In a robot vacuum's dust box, a fine paper filter would soon clog with fluff. This coarse layer covers the front of the filter's frame and stops the fluff first. All positions are from the middle of the frame's front face, in mm.
- Frame face: 121.8 x 30.5, flat ABS.
- Three windows side by side, each 35.5 x 22.9, at a pitch of 38.
- A pull tab 20 long stands forward from the face; its underside is 13.75 above the middle.
- Guides in the box overlap the face beyond 59.6 to each side. They taper upward, and so stand 0.4 in front of it at its lower edge and 0.7 at their top.
- Air: 4.5 l/s from the front.
- The owner taps or brushes it clean.
- 100,000 a year.

Air presses the layer against the frame, so it needs no frame of its own. A flat piece of open fabric, 0.5 mm thick, glued round the windows is enough. It is die cut from the roll, which costs little and needs only a simple knife.

Its neighbours bound the size. The windows together measure 111.5 x 22.9 mm and must be covered with a margin for glue. The guides leave only 0.4 mm over the face at its lower edge, less than the fabric's thickness, so the piece has to end before 59.6 mm. At 117 mm long it stops at 58.5 and overlaps the outer windows by 2.75 mm. At 26.9 mm high it stays 0.3 mm below the pull tab and overlaps by 2 mm above and below. The two 2.5 mm bars between the windows give it more glue area.

The corners are rounded to 2 mm.

CAD program (CadQuery, mm):

```python
"""Filter mesh."""

import cadquery as cq

BIN_Y = 65
SHELF_Z = 35.3
BIN_TOP = 72
BIN_WALL = 1.6
FILTER_GAP = 2.1
FILTER = (2 * (BIN_Y - BIN_WALL - 0.2 - FILTER_GAP), BIN_TOP - SHELF_Z - BIN_WALL - 2 * FILTER_GAP)

thickness = 0.5

result = (
    cq.Workplane("XY")
    .rect(117, FILTER[1] - 4)
    .extrude(thickness)
    .edges("|Z")
    .fillet(2)
)
```
